A 7 mm cable enters a plastic plug through a rubber grommet. I need the hollow nut that squeezes this grommet until it seals and grips the cable.

All depths run outward from the floor on which the grommet rests. The grommet is 8 mm long, 14 mm outside and 7 mm in the bore. Its seat is 14.2 mm wide up to 5 mm. There the bore steps out to an M16 × 1.5 internal thread, which runs to the neck's open end at 13.85 mm. The neck is about 19.7 mm across at that end.

The nut must start in the thread before it touches the rubber, then compress it by up to 3 mm. The fitter threads the cable through it first and tightens it with a spanner. The joint has to reach IP65 in workshop air of up to 50 °C, with some mineral oil about. Yearly need: 4,000.

The nut has to push evenly on a soft ring while the cable passes freely through its middle. It is a threaded sleeve with a hexagon, injection moulded in glass-filled nylon. That material withstands mineral oil, and the glass keeps the thread stiff under the rubber's steady push.

The M16 × 1.5 nose is 9 mm long. When it first touches the grommet, 5.85 mm of thread is already engaged, nearly four turns. Two more turns press the rubber by 3 mm. The nose then meets the step in the bore, just before the hexagon would reach the neck, so the grommet can't be crushed further.

The bore narrows from 10 mm at the nose to 9.7 mm, which clears the cable and gives the core its draft. It leaves about 2 mm of wall under the thread and a broad end face to press on the rubber.

The hexagon is 18 mm across flats and 5.5 mm high. The mould parts beneath it, so no parting line crosses the thread.

CAD program (CadQuery, mm):

```python
"""Gland nut: z runs outward from the nose's end face, not from the grommet's floor."""

from math import cos, radians

import cadquery as cq

MOULD_DRAFT = 0.6
GLAND, GLAND_AF, GLAND_HEX, GLAND_NOSE, GLAND_BORE = (16, 1.5), 18, 5.5, 9, 10

part = (
    cq.Workplane("XY", origin=(0, 0, GLAND_NOSE))
    .polygon(6, GLAND_AF / cos(radians(30)))
    .extrude(GLAND_HEX, taper=MOULD_DRAFT)
    .faces(">Z")
    .edges()
    .chamfer(0.6)
)
nose = cq.Workplane("XY").circle(GLAND[0] / 2).extrude(GLAND_NOSE)
bore = cq.Workplane("XY").circle(GLAND_BORE / 2).extrude(GLAND_NOSE + GLAND_HEX, taper=MOULD_DRAFT)

result = part.union(nose).cut(bore)
```
